A battery pack in a window robot must not rattle or be crushed. One of these cushions goes under it and one on top, so 100,000 are needed a year.

- Pack: 54 x 28 x 20 mm, 70 g, all edges rounded to 2.5 mm. Its size varies a little.
- Gap: 1.4 mm between the pack and the floor below, and the same to two ribs above, each about 1.1 mm wide and 23 mm long.
- The cushion must stay on the pack while it is lowered into its pocket, without a tool.
- It sees drops, vibration from a fan, and air up to 40 °C.

The gap is small and the pack's size varies, so the cushion has to be soft and start thicker than the gap. Two cushions of 2 mm in two gaps of 1.4 mm are squeezed by 1.2 mm in all. They don't share it evenly: under the same force, the lower one bears on its whole 1,050 mm² and the upper one only on the ribs' 50 mm². The upper foam therefore gives way by up to 60% under the ribs, to 0.8 mm, and the pack sits up to 0.6 mm higher than its nominal place. That still keeps a light grip on the pack, and the lower foam, hardly squeezed, leaves travel for a thicker one.

It measures 48 x 22 mm, 3 mm less than the pack on every side. That keeps it on the flat face, clear of the rounded edges where it would peel. Its corners have a radius of 2 mm for the same reason. It covers most of the face, so the narrow ribs press on foam wherever they land.

The foam is self-adhesive and stays on the pack during assembly. A flat outline like this is cut from sheet on a steel-rule die, and one shape serves both faces.

The part in CadQuery (millimetres):

```python
"""Battery pad."""

import cadquery as cq

BATTERY_SIZE = (54, 28, 20)
FOAM_T = 2
FOAM_SIZE = (BATTERY_SIZE[0] - 6, BATTERY_SIZE[1] - 6)

pad = (
    cq.Workplane("XY")
    .box(*FOAM_SIZE, FOAM_T, centered=(True, True, False))
    .edges("|Z")
    .fillet(2)
)

result = pad
```
